One small pinion serves two places in a toy walker, always as the output of a slip clutch. Heights run from its free end.

- Output teeth: module 0.8, 10 teeth, 20°. In one place it meshes from 0 to 5 mm with two acetal wheels of 30 teeth at 16 mm; in the other with an acetal ring of 96 internal teeth at 34.4 mm.
- Support: a 3 mm steel shaft, knurled, fixed in it. In the second place it also runs in a 10.6 mm hole through a 1.9 mm ABS floor, from 5.1 to 7.0 mm. It is put in from above and must not drop through.
- Clutch: from 9.5 mm up, an acetal wheel with eight 45° ramped dogs is pressed on by 16 to 18 N. It must slip at 0.14 N m.

Greased. 200,000 a year.

All the gears it meets are acetal, so I use PA6: unlike plastics wear each other less. At 0.14 N m the 4 mm pitch radius sees 35 N. Over 5 mm of face, with a form factor near 0.3, that is about 30 MPa at the root. Ten plain teeth would be undercut there, so they get a profile shift of 0.35 and root fillets. Between root and bore 1.7 mm of wall is left.

The tooth tips are 10.1 mm across. The journal above them is 10.4 mm, so the teeth pass through the floor's hole and the journal then fills it. A 13 mm flange stops the pinion from falling through.

On the flange stand eight dogs, 0.75 mm high with 45° flanks, which ride over their mates instead of breaking. The bore is 2.92 mm and grips the knurl. The mould parts at the flange and the gate is on its rim, clear of teeth and journal.

The model, in CadQuery:

```python
"""Clutch pinion."""

import math
import cadquery as cq

DRAFT = 1.0
FINE_DRAFT = 0.6
COARSE = 0.8
SHIFT = 0.35
THINNING = 0.06
PINION_ROOT = 1.4
ROOT_FILLET = 0.35  # in modules
PINION_Z = 10
CLUTCH_LEVELS = (5.3, 7.1, 9.5, 10.3, 13, 20.7, 21.7, 24.7)  # ends of teeth, journal, flange, dogs, wheel, spring, collar, shaft
CLUTCH_JOURNAL_D, CLUTCH_FLANGE_D, CLUTCH_SHAFT_D, CLUTCH_DOGS = 10.4, 13, 3, 8


def pinion_teeth(module, count, tip=0.95):
    """An involute gear of 20 degrees pressure angle, with a tooth on +x. Flanks that go on under the base circle end in fillets."""
    pressure = math.radians(20)
    pitch = module * count / 2
    base, top, foot = pitch * math.cos(pressure), pitch + module * (tip + SHIFT), pitch - module * (PINION_ROOT - SHIFT)

    def involute(r):
        a = math.acos(min(base / r, 1))
        return math.tan(a) - a

    def half(r):
        return (module * (math.pi / 2 + 2 * SHIFT * math.tan(pressure)) - THINNING) / (2 * pitch) + involute(pitch) - involute(r)

    def at(r, side, n, extra=0):
        angle = math.tau * n / count + side * (half(r) + extra)
        return r * math.cos(angle), r * math.sin(angle)

    middle = (2 * base + top) / 3
    toe = module * ROOT_FILLET
    spread = math.asin(toe / (foot + toe))
    heel = (foot + toe) * math.cos(spread)

    profile = cq.Workplane("XY").moveTo(*at(base, -1, 0))
    for k in range(count):
        profile = (
            profile.threePointArc(at(middle, -1, k), at(top, -1, k))
            .lineTo(*at(top, 1, k))
            .threePointArc(at(middle, 1, k), at(base, 1, k))
            .lineTo(*at(heel, 1, k))
            .radiusArc(at(foot, 1, k, spread), toe)
            .lineTo(*at(foot, -1, k + 1, spread))
            .radiusArc(at(heel, -1, k + 1), toe)
            .lineTo(*at(base, -1, k + 1))
        )
    return profile.close()


def ridge(r, z0, rise):
    """Corners of a dog's section at r from the axis."""
    half = r * math.tan(math.pi / CLUTCH_DOGS / 2) + rise / 2 - 0.06
    return [(-half, z0), (half, z0), (half - rise, z0 + rise), (rise - half, z0 + rise)]


tooth, journal, flange, dog = CLUTCH_LEVELS[:4]

# journal and flange, both narrowing toward the teeth
journal_r, flange_r = (CLUTCH_JOURNAL_D + 0.02) / 2, CLUTCH_FLANGE_D / 2
body = (
    cq.Workplane("XZ")
    .polyline([
        (0, tooth),
        (journal_r - (journal - tooth) * math.tan(math.radians(FINE_DRAFT)), tooth),
        (journal_r, journal),
        (flange_r - (flange - journal) * math.tan(math.radians(DRAFT)), journal),
        (flange_r, flange),
        (0, flange),
    ])
    .close()
    .revolve(360, (0, 0, 0), (0, 1, 0))
)
pinion = pinion_teeth(COARSE, PINION_Z).extrude(tooth).union(body)

# Ramped teeth on a face: they ride over their mates when the spring gives.
rise = dog - flange - 0.05
ramp = (
    cq.Workplane("YZ")
    .workplane(offset=3.8)
    .polyline(ridge(3.8, flange, rise))
    .close()
    .workplane(offset=6 - 3.8)
    .polyline(ridge(6, flange, rise))
    .close()
    .loft(ruled=True)
)
for k in range(CLUTCH_DOGS):
    pinion = pinion.union(ramp.rotate((0, 0, 0), (0, 0, 1), 360 / CLUTCH_DOGS * k))

# shaft hole, with a chamfer at its mouth
bore = CLUTCH_SHAFT_D - 0.08
result = (
    pinion.copyWorkplane(cq.Workplane("XY", origin=(0, 0, flange)))
    .pushPoints([(0, 0)])
    .cskHole(bore, bore + 2 * 0.3, 90)
)
```
